Right half of a toy's kick gearbox, split at x = 0. Measure x outward, y back, z from the floor; places are (y, z).

A 3 mm shaft at (−4.5, 57.5) carries an 18.7 mm gear out to x = 4.4. Pins of 1.5 mm at (−6.5, 68.8), (6.7, 60.2) and (0.5, 76.6) end at x = 7.7, 4.3 and 4.6. On the first two, 16.7 mm gears reach x = 1.1, and the first one's 6.3 mm pinion goes on to 4.5; the third has only a 6.3 mm pinion in this half, out to 1.9.

The motor at (10.1, 80.9), 12 mm with 10 mm flats square to a line at 24°, runs from x = 0 to 15 and enters from outside. The left half has 4 mm bosses at (−9.1, 82) and (13.6, 70.2), with 1.6 mm holes; they reach 0.7 mm past the split into this half.

The body's spigots, 3 mm at (−1.9, 71.4) and 2.4 mm at (10.8, 65.3), reach in to x = 9. The leg's hub turns outside x = 10.3. Its lug, radii 4.3 to 6.2, reaches in to x = 1.6 and spans 50°, at rest from 100° to 150° (0° is back, 90° up). It swings toward 0° and must stop after 70°, at up to 115 N mm. A coil spring of 6.5 mm bore returns it with 17.3 N mm. 200,000 yearly.

All axes run across the split, so a half drum moulded in ABS gets its bosses and holes in the direction of the mould. Its walls are about 1.3 mm and its outer face is at x = 10.2, 0.1 mm clear of the leg's hub.

The pins' holes are 1.64 mm, a loose fit, so that this half slips over three pins at once. The shaft's hole is a light press.

A curved slot of 120° takes the 50° lug and leaves 70°. Its ends are the stops and take up to 115 / 5.25 = 22 N from the drive; the blow of the leg itself is to be tested. The spring lies on a 5.6 mm boss. One post holds its fixed leg, and a second parks the moving leg, wound up, until the robot's leg is fitted.

The motor slides into a ring with matching flats, which stops it turning. Two screws sit in sunk wells. The body's second spigot enters an oblong hole, so small errors in spacing don't jam it.

The model, in CadQuery:

```python
"""Pelvis right.

It is drawn with x outward; the last step mirrors it, so the finished part lies at negative x. Only KICK_CLUSTERS counts x toward the left half.
"""

import math
import cadquery as cq

WALL = 1.3
RIB = 1.1
PIN_DRAFT = 0.6  # degrees, on bosses and in wells
COVE, ROOT = 0.6, 0.4  # radii of the inside corners between walls, and at the roots of ribs and bosses
CLEAR_D = 2.2
WELL_D = 4.3
BOSS_D = 4.2
TUBE_D = WELL_D + 2 * RIB
SPIGOT_D = 3
HIP = (-4.5, 57.5)
KICK = 70  # degrees that a leg swings forward


def polar(centre, r, angle):
    return (centre[0] + r * math.cos(math.radians(angle)), centre[1] + r * math.sin(math.radians(angle)))


def bearing(a, b):
    return math.degrees(math.atan2(b[1] - a[1], b[0] - a[0]))


MODULE = 0.5
PINION_Z = 10
SPUR_Z = 32
KICK_Z = 36
SPUR_W, PINION_W, IDLER_W = 2.2, 3.4, 2.8
CLUSTER_W = SPUR_W + PINION_W
PIN_D = 1.5
KICK_PIN_L = 12
HIP_SHAFT_D = 3
RUN = 0.2  # end play at each side of a gear
GRIP = 0.01  # interference of a moulded bore on a steel pin, as a share of its diameter; blind holes at both ends keep each pin
SLIP = 0.14  # play of a greased gear on its pin, and of the pin's far end in the piece that closes its gearbox
GEAR_BOSS_D = 3.4
STAGE = MODULE * (PINION_Z + SPUR_Z) / 2
KICK_STAGE = MODULE * (PINION_Z + KICK_Z) / 2
KICK_RIGHT, KICK_LEFT = polar(HIP, KICK_STAGE, 100), polar(HIP, KICK_STAGE, 13.5)  # two clusters that turn against each other
KICK_FIRST = polar(KICK_RIGHT, STAGE, 48)
KICK_MOTOR_WAY = 24
KICK_MOTOR = polar(KICK_FIRST, STAGE, KICK_MOTOR_WAY)
KICK_GEAR_X, KICK_FIRST_X = 1.6, 4.7
CLUTCH_WEB = 1
LUG_R, LUG_ARC = (4.3, 6.2), (100, 150)  # the hip plate's lug, which the kick gear pushes
MOTOR_D = 12
MOTOR_FLATS = 10
SPRING_WIRE = 0.5
SPRING_R = 3.5
SPRING_LEGS = (11, 8)
SPRING_START = -80
SPRING_POST_D, PARK_POST_D, PARK_ANGLE = 2.6, 1.6, 12  # the moving leg waits, wound up, on a post so many degrees behind its place, until the lug lifts it off
GUARD_SCREW = (-1.9, 71.4)
PELVIS_X, PELVIS_EDGE_X = 10.2, 6.7
PELVIS_BACK = [(1.5, 87, 6), (17.9, 90.6, 6), (17.6, 49.8, 8), (7, 49.6, 3)]
PELVIS = {0: [(-16.5, 45.9, 11.4), (-16.4, 85.8, 6), *PELVIS_BACK, (2.5, 45.9, 8)], PELVIS_X: [(-14.8, 47.4, 10), (-14.6, 85.8, 6), *PELVIS_BACK, (2.3, 47.4, 8)]}
PELVIS_SCREWS, PELVIS_PEG, PELVIS_PEG_D = [(-9.1, 82), (13.6, 70.2)], (10.8, 65.3), 2.4


def at_x(x, at=(0, 0), angle=0):
    """A workplane across x, with its origin at a place and turned by an angle."""
    way = polar((0, 0), 1, angle)
    return cq.Workplane(cq.Plane(origin=(x, *at), xDir=(0, *way), normal=(1, 0, 0)))


def outline(x, points, inset=0):
    """A closed line through corners (u, v, radius), drawn inset from them."""
    spots = [cq.Vector(p[0], p[1]) for p in points]
    hand = math.copysign(1, sum(a.cross(b).z for a, b in zip(spots, spots[1:] + spots[:1])))
    bends = []
    for k, p in enumerate(spots):
        a, b = (p - spots[k - 1]).normalized(), (spots[(k + 1) % len(spots)] - p).normalized()
        q = p + cq.Vector(-a.y - b.y, a.x + b.x) * (hand * inset / (1 + a.dot(b)))
        r = max(points[k][2] - math.copysign(1, a.cross(b).z * hand) * inset, 0.25)
        half = math.acos(min(a.dot(b), 1)) / 2
        bends.append((q - a * (r * math.tan(half)), q + (b - a).normalized() * (r / math.cos(half) - r), q + b * (r * math.tan(half))))
    path = at_x(x).moveTo(bends[0][0].x, bends[0][0].y)
    for k, (start, middle, end) in enumerate(bends):
        if k:
            path = path.lineTo(start.x, start.y)
        path = path.threePointArc((middle.x, middle.y), (end.x, end.y))
    return path.close().val()


def rise(length, angle=PIN_DRAFT):
    return abs(length) * math.tan(math.radians(angle))


def cone(at, d, tip, start, end):
    return cq.Workplane(obj=cq.Solid.makeCone(d / 2, tip / 2, abs(end - start), cq.Vector(start, *at), cq.Vector(math.copysign(1, end - start), 0, 0)))


def post(at, d, start, end):
    """A round boss or well, d across at its end and wider by the draft at its start."""
    return cone(at, d + 2 * rise(end - start), d, start, end)


def bore(at, d, start, end, lead=0):
    """A pin hole from its mouth at start, with a lead-in chamfer."""
    hole = at_x(start, at).circle(d / 2).extrude(end - start)
    return hole.union(cone(at, d + 2 * lead, d, start, start + math.copysign(lead, end - start))) if lead else hole


def sector(at, radii, angles, start, end):
    """A piece of a ring between two radii and two angles."""
    inner, outer = ([polar((0, 0), r, a) for a in (angles[0], sum(angles) / 2, angles[1])] for r in radii)
    return (
        at_x(start, at)
        .moveTo(*inner[0])
        .threePointArc(inner[1], inner[2])
        .lineTo(*outer[2])
        .threePointArc(outer[1], outer[0])
        .close()
        .extrude(end - start)
    )


def motor_seat(at, way, start, end):
    """The room for a motor's can, its flats square to the line of its gears."""
    width, length = MOTOR_FLATS + 0.06, 16
    wider = 2 * rise(end - start)
    flats = (
        at_x(end, at, way)
        .rect(width, length)
        .workplane(offset=start - end)
        .rect(width + wider, length + wider)
        .loft(ruled=True)
    )
    return post(at, MOTOR_D + 0.06, start, end).intersect(flats)


def pelvis_drum(start, wall):
    return cq.Workplane(obj=cq.Solid.makeLoft([
        outline(start, PELVIS[0], wall),
        outline(PELVIS_EDGE_X - 0.3 * wall, PELVIS[0], wall + 0.12),
        outline(PELVIS_X - wall, PELVIS[PELVIS_X], 0.8 * wall + 0.5),
    ], True))


def spring_post(d, angle, along):
    """A post against the outside of the spring's leg that leaves the coil at this angle."""
    return polar(polar(HIP, SPRING_R + SPRING_WIRE / 2 + d / 2 + 0.02, angle), along, angle + 90)


SPRING_END = LUG_ARC[0] + math.degrees(math.acos((SPRING_R + SPRING_WIRE / 2) / LUG_R[0]))  # where the moving leg leaves the coil to lie on the lug
SPRING_POST, PARK_POST = spring_post(SPRING_POST_D, SPRING_START, SPRING_LEGS[0] - 1), spring_post(PARK_POST_D, SPRING_END + PARK_ANGLE, 1.7 - SPRING_LEGS[1])
KICK_CLUSTERS = {"first": (KICK_FIRST, KICK_FIRST_X - CLUTCH_WEB - CLUSTER_W, KICK_FIRST_X), "right": (KICK_RIGHT, SPUR_W / 2 - CLUSTER_W, SPUR_W / 2),
                 "left": (KICK_LEFT, -SPUR_W / 2, CLUSTER_W - SPUR_W / 2)}  # place, and from x to x


def make_pelvis_right():
    half = pelvis_drum(0, 0).cut(pelvis_drum(-1, WALL).faces(">X").edges().fillet(2 * COVE))

    # Inside
    half = (
        half
        .union(post(HIP, 2 * SPRING_R - SPRING_WIRE - 0.9, PELVIS_X - 1, KICK_GEAR_X + IDLER_W + RUN))
        .union(post(SPRING_POST, SPRING_POST_D, PELVIS_X - 1, KICK_GEAR_X + IDLER_W / 2).faces("<X").edges().fillet(0.3))  # reaches in beside the kick gear, which keeps the spring's leg on it
        .union(post(PARK_POST, PARK_POST_D, PELVIS_X - 1, KICK_GEAR_X + IDLER_W + RUN))
    )
    for at, x0, x1 in KICK_CLUSTERS.values():
        half = half.union(post(at, GEAR_BOSS_D, PELVIS_X - 1, -x0 + RUN))
    half = (
        half.edges("%CIRCLE")
        .filter(lambda e: e.IsClosed() and abs(e.Center().x - (PELVIS_X - WALL)) < 1e-3)
        .fillet(ROOT)
    )

    peg_slot = (
        at_x(PELVIS_X - 2, PELVIS_PEG, bearing(GUARD_SCREW, PELVIS_PEG))
        .rect(PELVIS_PEG_D + 0.6 + SLIP, PELVIS_PEG_D + SLIP)
        .extrude(3)
        .edges("|X")
        .fillet(1.1 + SLIP / 2)
    )
    half = (
        half
        .cut(bore(HIP, HIP_SHAFT_D * (1 - GRIP), PELVIS_X, 0, 0.3))
        .cut(sector(HIP, (LUG_R[0] - 0.3, LUG_R[1] + 0.3), (LUG_ARC[0] - KICK, LUG_ARC[1]), PELVIS_X - 2, PELVIS_X + 1))
        .cut(bore(GUARD_SCREW, SPIGOT_D + 0.12, PELVIS_X, PELVIS_X - 2, 0.3))
        .cut(peg_slot)
    )

    for at in PELVIS_SCREWS:
        half = half.union(post(at, TUBE_D, PELVIS_X - 1, 0.1))
    half = half.union(post(KICK_MOTOR, MOTOR_D + 2.1, PELVIS_X - 1, 2.3).intersect(pelvis_drum(0, 0.4)))
    half = half.union(sector(KICK_MOTOR, (MOTOR_D / 2 + 0.5, MOTOR_D / 2 + 2), (0, 90), PELVIS_X - 1, 2.3).intersect(pelvis_drum(0, 0.4)))  # joins the motor's seat fully to the corner

    for at, x0, x1 in KICK_CLUSTERS.values():
        half = half.cut(bore(at, PIN_D + SLIP, -x0 + RUN, (KICK_PIN_L - x0 - x1) / 2 + 0.3, 0.2))
    half = half.cut(motor_seat(KICK_MOTOR, KICK_MOTOR_WAY, PELVIS_X + 1, 2))
    for at in PELVIS_SCREWS:
        half = (
            half
            .cut(post(at, WELL_D, PELVIS_X + 1, 2))
            .cut(bore(at, BOSS_D - 0.05, 0, 0.7, 0.45))
            .cut(bore(at, CLEAR_D, 0, 3))
        )
    return half.mirror("YZ")


result = make_pelvis_right()
```
